- Closes the rear of a servo motor over its encoder and plugs. Fitters take it off to change the encoder.
- Datum: the housing's rear joint face, positive to the rear.
- Housing: 74 mm outside, 60 mm pilot bore 3 mm deep, three M2.5 threads on a 68 mm circle at 0°, 120° and 240°, 6 mm deep from 0.8 mm below the face. A flat gasket lies in the housing's recess and stands 0.2 mm proud.
- Inside: encoder 35 mm across, with its plug reaching 32.6 mm. Between 150° and 215° wires loop up to 31.3 mm high at 27 mm radius, and out to 31.2 mm radius at 27 mm high. The motor's wires among them run at 560 V; the housing is earthed.
- Room: 90 mm diameter, 50 mm long.
- IP65, knocks from tools, 40 °C surroundings.
- 3,000 a year.

A deep cup with three screw channels suits die casting, and A380 takes a knock better than a thin plastic shell. The outside tapers from 74 to 67 mm and the room inside from 67.2 to 62.6 mm, so both die halves release. The wall goes from 3.4 to about 2.4 mm, and the end is 2.5 mm thick.

The cover is 38 mm long; its room is 34.8 mm deep, 2.2 mm beyond the encoder's plug. Where the wires loop out farthest, the wall is still 0.6 mm away.

Long screws from the rear end would be clumsy, so three open channels lead the driver to seats only 4 mm above the joint. M2.5 x 10 screws then enter the housing by about 5 mm. At the joint the channels' backs reach inward, and there three lugs, turned to 59.94 mm, find the pilot bore.

The joint face is turned flat and meets the rim metal to metal, which squeezes the gasket by 0.2 mm. Both faces must stay bare, without paint or anodising, because this contact earths the cover. The end carries a low three-lobed relief.

CAD program (build123d, mm):

```python
"""Cover. Its z = 0 is the joint face, and z runs to the rear.

SEAM_Z and END_Z are stations: they count from the output face at the motor's far end.
"""

import math
from build123d import *

SEAM_Z = 119
END_Z = 157
SEAM_D = 74
END_D = 67
BREAK = 0.3
SLIP = 0.03
STOCK = 0.5
COVER_PILOT_D = 60
SMALL_HOLE = 2.9
RELIEF_H, RELIEF_TIP_R, RELIEF_NOTCH_R, RELIEF_BULGE, DIMPLE_R, DIMPLE_L, DIMPLE_W, DIMPLE_DEPTH = 0.7, 20.5, 8.5, (14.5, 5), 11.5, 14, 6.4, 0.5
COVER_L, COVER_EDGE, COVER_WALL = END_Z - RELIEF_H - SEAM_Z, 1.5, 2.5
COVER_PCD, COVER_SCREWS, COVER_SEAT = 68, 3, 4
CHANNEL_FRONT, CHANNEL_REAR, CHANNEL_FLANK, CHANNEL_R, CHANNEL_EDGE = (30.3, 7.4), (28.3, 8.2), 25, 3, 0.8  # radius and width of the floor
COVER_ROOM_D, COVER_ROOM_END_D, CHANNEL_BACK_FRONT, CHANNEL_BACK_REAR = 67.2, 62.6, (28, 10), (26, 11.2)
LUG_W, LUG_L = 6, 2.5  # three lugs form the pilot


def polar(r, angle):
    return r * math.cos(math.radians(angle)), r * math.sin(math.radians(angle))


def corners(outside, bore=None):
    """The closed half section as (diameter, station), with its chamfers; without a bore it is solid to the axis."""
    loop = [*outside, *reversed(bore or [(0, outside[0][1]), (0, outside[-1][1])])]
    points = []
    for before, (d, z, *size), after in zip(loop[-1:] + loop, loop, loop[1:] + loop[:1]):
        for other in (before, after) if size else ():
            share = size[0] / math.hypot((other[0] - d) / 2, other[1] - z)
            points.append((d + (other[0] - d) * share, z + (other[1] - z) * share))
        points += [] if size else [(d, z)]
    return points


def half_section(outside, bore=None, datum=0):
    """The sketch that a turned piece is revolved from; the station datum becomes its z = 0."""
    with BuildSketch(Plane.XZ, mode=Mode.PRIVATE) as section:
        with BuildLine():
            Polyline([(d / 2, z - datum) for d, z in corners(outside, bore)], close=True)
        make_face()
    return section.sketch


def spots(r, angles, z, facing=1):
    """Places on a circle; facing -1 turns them toward the output."""
    return [Location((*polar(r, a), z), (0 if facing > 0 else 180, 0, 0)) for a in angles]


def around(count, first=0):
    return [first + 360 / count * k for k in range(count)]


def channel_outline(floor_r, width, radius):
    """A screw channel on +x, with a flat floor and flanks that open outward."""
    depth = SEAM_D / 2 + 2 - floor_r
    mouth = width / 2 + depth * math.tan(math.radians(CHANNEL_FLANK))
    with BuildSketch(mode=Mode.PRIVATE) as channel:
        Polygon((floor_r, -width / 2), (floor_r + depth, -mouth), (floor_r + depth, mouth), (floor_r, width / 2), align=None)
        fillet(channel.vertices().group_by(Axis.X)[0], radius)
    return channel.sketch


def relief_outline():
    with BuildSketch(mode=Mode.PRIVATE) as relief:
        with BuildLine():
            for angle in around(3, 60):
                along, across = Vector(polar(1, angle)), Vector(polar(1, angle + 90))
                flanks = [along * RELIEF_BULGE[0] + across * side * RELIEF_BULGE[1] for side in (-1, 1)]
                tips = [along * (RELIEF_TIP_R - 1) + across * side * 1.8 for side in (-1, 1)]
                ThreePointArc(polar(RELIEF_NOTCH_R, angle - 60), flanks[0], tips[0])
                ThreePointArc(tips[0], along * RELIEF_TIP_R, tips[1])
                ThreePointArc(tips[1], flanks[1], polar(RELIEF_NOTCH_R, angle + 60))
        make_face()
    return relief.sketch


def cover_skin():
    """The outside of the die casting, with stock on the joint face."""
    with BuildPart(mode=Mode.PRIVATE) as skin:
        revolve(half_section([(SEAM_D + 0.07, -STOCK), (END_D, COVER_L)]), Axis.Z)
        for angle in around(COVER_SCREWS):
            for z, floor in ((COVER_SEAT, CHANNEL_FRONT), (COVER_L, CHANNEL_REAR)):
                with BuildSketch(Plane.XY.offset(z)):
                    add(channel_outline(*floor, CHANNEL_R), rotation=angle)
            loft(ruled=True, mode=Mode.SUBTRACT)
        fillet([e for e in skin.edges() if e.geom_type != GeomType.CIRCLE and e.length > COVER_L / 2 and e.center().Z > COVER_L / 2 + 1 and math.hypot(e.center().X, e.center().Y) > END_D / 2], CHANNEL_EDGE + 0.9)
        fillet(skin.faces().sort_by(Axis.Z)[-1].edges(), COVER_EDGE)
        with BuildSketch(Plane.XY.offset(COVER_L)):
            add(relief_outline())
        extrude(amount=RELIEF_H, taper=25)
        for angle in around(3, 60):
            for depth in (0, DIMPLE_DEPTH):
                with BuildSketch(Plane.XY.offset(COVER_L + RELIEF_H - depth)), Locations(polar(DIMPLE_R, angle)):
                    Ellipse(DIMPLE_L / 2 - depth, DIMPLE_W / 2 - depth, rotation=angle)
            loft(ruled=True, mode=Mode.SUBTRACT)
    return skin.part


def cover_room():
    depth = COVER_L - COVER_WALL
    with BuildPart(mode=Mode.PRIVATE) as room:
        revolve(half_section([(COVER_ROOM_D, -STOCK), (COVER_ROOM_END_D, depth)]), Axis.Z)
        for angle in around(COVER_SCREWS):
            for z, back in ((-STOCK, CHANNEL_BACK_FRONT), (depth, CHANNEL_BACK_REAR)):
                with BuildSketch(Plane.XY.offset(z)):
                    add(channel_outline(*back, CHANNEL_R), rotation=angle)
            loft(ruled=True, mode=Mode.SUBTRACT)
        fillet([e for e in room.edges() if abs(e.start_point().Z - e.end_point().Z) > depth and e.geom_type != GeomType.LINE and math.hypot(e.center().X, e.center().Y) > COVER_ROOM_END_D / 2], 1.8)
        fillet(room.faces().sort_by(Axis.Z)[-1].edges(), 1.2)
    return room.part


def cover_lugs():
    """The pilot as cast."""
    inner, outer = CHANNEL_BACK_FRONT[0] + 0.1, COVER_PILOT_D / 2 + STOCK
    with BuildPart(mode=Mode.PRIVATE) as lugs:
        with BuildSketch(Plane.XY.offset(-STOCK)), PolarLocations((inner + outer) / 2, COVER_SCREWS):
            RectangleRounded(outer - inner, LUG_W, 0.6)
        extrude(amount=-LUG_L, taper=3)
    return lugs.part


COVER_PILOT = [(COVER_PILOT_D - 2 * SLIP, -LUG_L, BREAK), (COVER_PILOT_D - 2 * SLIP, 0), (SEAM_D + 2, 0)]

with BuildPart() as cover:
    add(cover_skin())
    add(cover_room(), mode=Mode.SUBTRACT)
    add(cover_lugs())
    revolve(half_section([*COVER_PILOT, (SEAM_D + 2, END_Z - SEAM_Z + 1)]), Axis.Z, mode=Mode.INTERSECT)
    with Locations(spots(COVER_PCD / 2, around(COVER_SCREWS), 0)):
        Hole(SMALL_HOLE / 2, COVER_SEAT + 0.1)

result = cover.part
```
